A 24 kg control cabinet hangs by one wall from the end of a robot's beam. That wall is 2 mm sheet, 330 mm wide, with inside bends of 8 mm radius to the side walls. Four M8 bolts hold it, at y = -100 and 20 from the wall's middle and at 180 and 232 mm above the floor; an M5 earthing screw passes at y = -115, 208 mm up. The cabinet's centre of mass lies about 160 mm out from the wall. Design a reinforcement for the inside of this wall, so that the sheet does not buckle round the bolts. Sockets with their nuts take up the wall to 130 mm above the floor, and a mounting plate stands 40 mm in front of it. 400 cabinets are built a year.

The cabinet pulls on its upper bolts with 24 x 9.81 x 0.16 = 38 N m over 52 mm, or about 360 N each. That is little for an M8 bolt but a lot for a 2 mm sheet, which would dish round the heads. A flat 5 mm plate behind it makes 7 mm under each bolt.

The bolts also sit 40 mm off the cabinet's middle, so the plate does not just cover them. At 300 mm wide it reaches almost from bend to bend and leads the weight to both side walls, ending 5 mm before each bend begins so that it lies flat. It spans 160 to 260 mm in height, clear of the sockets' nuts.

It is S235, laser-cut with all five holes and 8 mm corners, and needs no bending. It is welded into the cabinet and coated with it.

The model, in CadQuery:

```python
"""Cabinet doubler."""

import cadquery as cq

CLEARANCE = {3: 3.4, 4: 4.5, 5: 5.5, 6: 6.6, 8: 9, 10: 11, 12: 13.5}

STOUT_SHEET = 2
PEDESTAL_H = 298
CABINET_Y, CABINET_Z = 40, 142
DOUBLER_T, DOUBLER_W, DOUBLER_Z = 5, 300, (160, 260)  # it leads the cabinet's weight from the bolts to the side walls
CABINET_GRIP = STOUT_SHEET + DOUBLER_T
CABINET_BOLTS = [(y - CABINET_Y, PEDESTAL_H + z - CABINET_Z) for y in (-60, 60) for z in (24, 76)]
FRAME_EARTH = (-115, 208)

doubler = (
    cq.Workplane("YZ", origin=(-STOUT_SHEET, 0, sum(DOUBLER_Z) / 2))
    .rect(DOUBLER_W, DOUBLER_Z[1] - DOUBLER_Z[0])
    .extrude(-DOUBLER_T)
    .edges("|X")
    .fillet(8)
)

clearance_holes = (
    cq.Workplane("YZ")
    .pushPoints(CABINET_BOLTS)
    .circle(CLEARANCE[8] / 2)
    .extrude(-CABINET_GRIP - 1)
    .pushPoints([FRAME_EARTH])
    .circle(CLEARANCE[5] / 2)
    .extrude(-CABINET_GRIP - 1)
)

result = doubler.cut(clearance_holes)
```
